A rack deck needs short cross bars in its two outer bays, 80,000 a year. Each bar bridges the 310 mm between the flat side faces of two 70 mm high tubes and is welded to both. Its top is level with theirs, and that is the datum. The tubes' edges are rounded to a 4 mm radius, so their side faces are flat only from 4 mm below the top.

Both tubes have a 10 mm hole, centred 13 mm below the top and on the bar's centre line, through which molten zinc and later rain must pass along the bar. The holes must not be covered.

A pallet runner can put 1,200 N on one bar, anywhere along it. Keep 1.5 on yield. A forklift lifts the finished deck, but steel and zinc are paid for by the kilogram, so weight counts.

Taken as a simple beam with the load at mid-span, the bar sees 1,200 x 310 / 4 = 93 Nm. A 20 x 20 mm S235 tube with a 2 mm wall carries it at 128 MPa. A 1.5 mm wall would reach about 160 MPa and miss the margin. A solid 20 mm bar would weigh 0.97 kg against 0.33 kg.

The bore runs from 2 to 18 mm below the top and is 16 mm wide. The neighbours' holes run from 8 to 18 mm down, so they open fully into it, level with its floor, and the zinc can drain.

From 4 mm below the top the ends meet flat walls, so the bar is sawn square in one cut at each end, with no holes or machining of its own. Above that, the tubes' rounded edges leave a groove at each end, 4 mm wide at the top and 0.5 mm at the underside of the bar's top wall, and the weld must fill it. It is welded in and galvanized with the deck.

The part in CadQuery (millimetres):

```python
"""Outer bar."""

import cadquery as cq

SPAN_Y = 970
RAIL_W = 30
BEARER_Y = 145
BAR = 20
BAR_R = 3
BAR_WALL = 2
OUTER_BAR_L = SPAN_Y / 2 - BEARER_Y - RAIL_W
w = BAR
h = BAR
wall = BAR_WALL
r = BAR_R
length = OUTER_BAR_L

outer = (
    cq.Workplane("YZ", origin=(0, 0, -h / 2))
    .rect(w, h)
    .extrude(length / 2, both=True)
    .edges("|X")
    .fillet(r)
)
bore = (
    cq.Workplane("YZ", origin=(0, 0, -h / 2))
    .rect(w - 2 * wall, h - 2 * wall)
    .extrude(length / 2, both=True)
    .edges("|X")
    .fillet(r - wall)
)
tube = outer.cut(bore)

result = tube
```
